Hair-thin bond wires join four lasers to a circuit board. They need a lid that keeps fingers and fibres off them and screens the receiver next door from their signals.

Datum: x rearward from the front edge of the laser carrier, z from the carrier's top, y from its middle.
- The carrier's top is 10.2 wide and 2.8 long, with four open bays; the lid may rest only here. The carrier is steel, joined to the board by silver epoxy.
- Lasers and wires run on behind it, to x 4.8, below the level of the carrier's top.
- The board's surface is at z -1.5. It carries live signal tracks that must not be touched.
- A chip starts at x 9.1. Neighbours at the sides leave y -5.6 to +5.4 free; the roof is at z 3.0. The neighbour at y -5.6 is the receiver's own metal can, set on the board with silver epoxy; its side wall runs from x 1.65 to 8.05.

It goes on last and carries no load. 100,000 a year.

A lid without load can be thin, and it should conduct and take glue without plating. Nickel silver foil of 0.2, cut and bent once in a progressive die, does this. The glue must be silver epoxy, which grounds the lid through the carrier; on plain glue it would float and screen little.

The lid is as wide as the carrier, 10.2, so it bridges all four bays and rests on the walls between them. It runs back to x 7.1, over 2 mm past the last wire. There it turns down into a skirt, bent at an inside radius of 0.2, one thickness.

The skirt ends at z -1.2, which keeps 0.3 of air over the board's live tracks and still closes most of the rear opening towards the chip. The sides stay open: side walls would need more bends. Towards the receiver this leaves a gap 1.5 high from x 2.8 to 6.9, which the lid does not screen; the wall of the receiver's own can stands across it. So this is a screen and a guard, not a seal.

The part in CadQuery (millimetres):

```python
"""Laser cover."""

import cadquery as cq

CARD_T = 1.0
CARD_Z = 3.8
CARD_TOP = CARD_Z + CARD_T
BASE_TOP = 1.4
LANE_PITCH = 2.4
STRIPE_H = 0.1
FOIL = 0.2
COVER_L = 7.0
SKIRT_GAP = 0.3
BASE_W = 4 * LANE_PITCH + 0.6
BEAM_Z = CARD_TOP + STRIPE_H

# bent at an inside radius of one thickness
bend_r = 1.5 * FOIL  # on the middle line
bend_x = COVER_L - bend_r
bend_z = FOIL / 2 - bend_r
skirt_z = CARD_TOP + SKIRT_GAP - BEAM_Z - BASE_TOP

cover = (
    cq.Workplane("XZ")
    .moveTo(0, FOIL)
    .lineTo(bend_x, FOIL)
    .tangentArcPoint((COVER_L + FOIL / 2, bend_z), relative=False)
    .lineTo(COVER_L + FOIL / 2, skirt_z)
    .lineTo(COVER_L - FOIL / 2, skirt_z)
    .lineTo(COVER_L - FOIL / 2, bend_z)
    .tangentArcPoint((bend_x, 0), relative=False)
    .lineTo(0, 0)
    .close()
    .extrude(BASE_W / 2, both=True)
)

result = cover
```
